- Joins a robot mower's blade disc to its motor shaft; 50,000 a year, in wet grass.
- Datum: the shaft's axis; z 0 is the disc's top face, z upward to the motor.
- Shaft: 8 mm, with a flat 7 mm across from its end at z 0.3 up to z 13.8, where the full round begins. Its end has an M4 thread.
- A 12 mm washer and a screw on that end hold the hub on. They need room inside the disc's centre hole.
- Disc: plastic, 3 mm thick, centre hole 20.2 mm, three 4.5 mm holes at 60°, 180° and 300° on a 34 mm circle. Its ribs start at radius 25.
- A fixed guard lies above at z 15.8.
- Torque 0.28 N m, 0.5 at peak, at 2,800 rpm. A lost blade leaves 20 N of imbalance.

The hub must run true and carry threads, yet stay light on a spinning disc. A380 aluminium is die-cast close to shape. Only the bore, which is broached to the flatted shaft, and three M4 threads are machined.

The barrel ends at z 13.8 and seats against the end of the shaft's flat, which sets the disc's height. It stays 2 mm under the guard. The bore is 13.8 mm long, so the flat bears with about 16 MPa at the 0.5 N m peak.

The seat at the end of the flat is weak: it is a sliver of only 3.4 mm². An M4 screw at its usual 2 N m pulls with about 2.5 kN, which is 730 MPa there, and A380 yields at about 160. The barrel would crush and the screw lose its grip. So the assembly drawing limits the end screw to 0.3 N m above the drag of its locking patch. That gives about 375 N and 110 MPa, and a slippery thread that pulls a third harder still stays under the yield, at 147 MPa. The grip is enough, because the flat carries the torque and the patch keeps the screw from turning.

A flange 45 mm across and 6 mm thick takes the disc's three screws and clears its ribs. Below it a ring, 20 mm across at its root and 2.5 mm deep, drops into the disc's hole and centres it, so the screws don't have to. Inside the ring 14.6 mm is free for the 12 mm washer.

The part in CadQuery (millimetres):

```python
"""Blade hub, about the shaft's axis. The disc's top face, z 0 in the brief, is at z = 64.2 here."""

import math
import cadquery as cq

THIN = 3
DISC_Z = 61.2
DISC_PCD = 34
GUARD_Z = 80


def ring(*radii):
    """Picks the round edges with these radii."""
    return lambda e: e.geomType() == "CIRCLE" and any(abs(e.radius() - r) < 0.01 for r in radii)


BLADE_HUB_Z = DISC_Z + THIN
# The top seats on only 3.4 mm2 of the shaft: the end screw gets 0.3 N m above its patch's drag, no more
BLADE_HUB_TOP = GUARD_Z - 2

z, r = BLADE_HUB_Z, DISC_PCD / 2 + 5.5
body = (
    cq.Workplane("XZ")
    .polyline([
        (0, z), (7.3, z), (7.5, z - 2.5), (9.9, z - 2.5), (10, z), (r, z),
        (r - 0.15, z + 6), (8.3, z + 6), (8, BLADE_HUB_TOP), (0, BLADE_HUB_TOP),
    ])
    .close()
    .revolve(360, (0, 0, 0), (0, 1, 0))
)
body = body.edges().filter(ring(7.3, 8)).fillet(0.8)
body = body.edges().filter(ring(r - 0.15)).fillet(1)
body = body.edges().filter(ring(8.3)).fillet(1.5)

# The section of a shaft with one flat
shaft_r, flat_x = 8 / 2 + 0.04, 7 - 8 / 2 + 0.04
flat_y = math.sqrt(shaft_r**2 - flat_x**2)

result = (
    body.copyWorkplane(cq.Workplane("XY", origin=(0, 0, BLADE_HUB_TOP)))
    .polarArray(DISC_PCD / 2, 60, 360, 3)
    .hole(4)
    .copyWorkplane(cq.Workplane("XY", origin=(0, 0, BLADE_HUB_TOP)))
    .moveTo(flat_x, flat_y)
    .threePointArc((-shaft_r, 0), (flat_x, -flat_y))
    .close()
    .cutBlind(BLADE_HUB_Z - BLADE_HUB_TOP)
)
```
